Between a robot's shoulder joint and its upper arm tube sits an adapter. Its datum is the joint's socket face, 184 mm outside. The socket is 168 mm in bore and 21 deep; twelve M6 radial screws pass its wall 10 mm below the face, 30° apart, and reach to 71.5 mm from the axis. A 4 mm locating pin stands 3 mm out of the face, 88 mm from the axis and midway between two screws. The aluminium tube, 130 outside, starts 80 mm above the face; its end is bored to 121 mm for 46 mm, with four 6 mm pin holes 22 mm from the end, on the diagonals. A brake that bites at speed bends the joint with 1450 N m. Cables pass inside. Outside, a strap for the air hose's conduit, 28 mm wide and made for 184 mm, goes round the adapter from 1 to 29 mm above the face. The maker builds 100 arms a year.

The piece steps down from a wide socket to a slimmer tube, so it is a turned ring with a spigot at each end and a smooth flare between. At 100 a year I turn it from thick 6061-T6 tube; a casting pattern would save little on a round shape.

The lower spigot has a 10 mm wall, which gives the M6 screws a full thread. Under 1450 N m the worst screw takes 2 × 1,450,000 / (12 × 84) = 2.9 kN. A 4 mm hole in the shoulder takes the locating pin.

The upper spigot is 120.8 mm across and enters the tube for 45 mm. It leaves 0.1 mm all round for epoxy, whose shear is 1,450,000 / (45 × π × 60.5²) = 2.8 MPa. Its wall is 3.9 mm; if it carried all the bending it would see about 38 MPa across the pin holes. Four pins fix the angle while the bond cures.

The bore narrows from 148 to 113 mm with the flare, which saves weight and leaves the cables' way open. Outside, the ring stays 184 mm across for the first 29 mm, as a seat for the strap.

The part in FreeCAD (millimetres):

```python
"""Upper arm root."""

import FreeCAD as App
import Part
from FreeCAD import Vector
from math import cos, radians, sin, tan

LEAD_IN = 0.5
SEAM_PLAY = 0.06  # comes off a seam's spigot, so that the screws draw the socket onto it
COLLAR_T = 3


class Seam:
    """A spigot in a socket, clocked by a diamond pin in its face and held by radial countersunk screws under a rubber band"""

    def __init__(self, neck, spigot, depth, screw, count, dowel):
        self.neck = neck
        self.spigot = spigot
        self.depth = depth
        self.screw = screw
        self.count = count
        self.dowel = dowel

    @property
    def dowel_at(self):
        return (self.neck + self.spigot) / 4

    @property
    def angles(self):
        return [(k + 0.5) * 360 / self.count for k in range(self.count)]


SHOULDER_SEAM = Seam(neck=184, spigot=168, depth=20, screw=6, count=12, dowel=4)
UPPER_TUBE_D = 130
UPPER_TUBE_WALL = 5
END_WALL = 10
TUBE_PILOT, TUBE_SEAT, TUBE_PLAY, PILOT_WALL = 45, 1, 0.2, 4  # a bonded lap, in a seat bored so much over the tube's bore
TUBE_PIN = 6
TUBE_PIN_AT = 22
TUBE_PIN_ANGLES = (45, 135, 225, 315)
ROOT_LENGTH, ROOT_LAND = 80, 32


def polar(r, angle, z=0.0):
    return Vector(r * cos(radians(angle)), r * sin(radians(angle)), z)


def section(*corners):
    """The half section of a round piece, from corners (diameter, z) or (diameter, z, edge); edge breaks that corner: + a chamfer, - a radius."""
    points = [Vector(c[0] / 2, 0, c[1]) for c in corners]
    breaks = []  # the points along each corner: one if sharp, two for a chamfer, three for an arc
    for i, corner in enumerate(corners):
        p = points[i]
        size = corner[2] if len(corner) > 2 else 0
        back = (points[i - 1] - p).normalize()
        ahead = (points[(i + 1) % len(points)] - p).normalize()
        if size > 0:
            breaks.append([p + back * size, p + ahead * size])
        elif size < 0:
            r, half = -size, back.getAngle(ahead) / 2
            reach = r / tan(half)
            middle = p + (back + ahead).normalize() * (r / sin(half) - r)
            breaks.append([p + back * reach, middle, p + ahead * reach])
        else:
            breaks.append([p])

    edges = []
    for i, pts in enumerate(breaks):
        if len(pts) == 3:
            edges.append(Part.Arc(*pts).toShape())
        elif len(pts) == 2:
            edges.append(Part.LineSegment(*pts).toShape())
        edges.append(Part.LineSegment(pts[-1], breaks[(i + 1) % len(breaks)][0]).toShape())
    return Part.Face(Part.Wire(edges))


def hole(place, d, depth, way):
    """A hole from this place on the surface, drilled along way."""
    return Part.makeCylinder(d / 2, depth, place, way)


def radials(seam, d):
    """Where a seam's screws pierce the diameter d, and their outward ways."""
    return [(polar(d / 2, a, -seam.depth / 2), polar(1, a)) for a in seam.angles]


def tube_seat(d, wall):
    return d - 2 * wall + TUBE_SEAT


def tube_pins(d, z):
    """Where the pins of a link's end pierce the diameter d, and their outward ways."""
    return [(polar(d / 2, a, z), polar(1, a)) for a in TUBE_PIN_ANGLES]


def tube_end_section(seam, tube_d, tube_wall, length):
    """The spigot points to -z and the tube butts on the shoulder at z = length; the end flares from the tube to the seam."""
    pilot, spigot, bore = tube_seat(tube_d, tube_wall) - TUBE_PLAY, seam.spigot - SEAM_PLAY, seam.spigot - 2 * END_WALL
    lap, top = tube_seat(tube_d, tube_wall) - 2 * PILOT_WALL, length + TUBE_PILOT
    outside = [(seam.neck, ROOT_LAND, -8), (tube_d + 6, length - 22, -40), (tube_d, length)]
    inside = [(lap, length - 26, -20), (bore, ROOT_LAND - 8, -10)]
    return section((bore, -seam.depth, 1), (spigot, -seam.depth, 1), (spigot, 0), (seam.neck, 0, LEAD_IN), *outside, (pilot, length), (pilot, top, 1), (lap, top, 1), *inside)


ARM_ROOT = (SHOULDER_SEAM, UPPER_TUBE_D, UPPER_TUBE_WALL, ROOT_LENGTH)


def make_tube_end(seam, tube_d, tube_wall, length):
    end = tube_end_section(seam, tube_d, tube_wall, length).revolve(Vector(0, 0, 0), Vector(0, 0, 1), 360)
    holes = []
    for place, out in radials(seam, seam.spigot):
        holes.append(hole(place, seam.screw, END_WALL + 1, -out))
    holes.append(hole(Vector(seam.dowel_at, 0, 0), seam.dowel, COLLAR_T + 1, Vector(0, 0, 1)))
    for place, out in tube_pins(tube_seat(tube_d, tube_wall), length + TUBE_PIN_AT):
        holes.append(hole(place, TUBE_PIN, PILOT_WALL + 1, -out))
    return end.cut(holes)


result = make_tube_end(*ARM_ROOT)
Part.show(result)
```
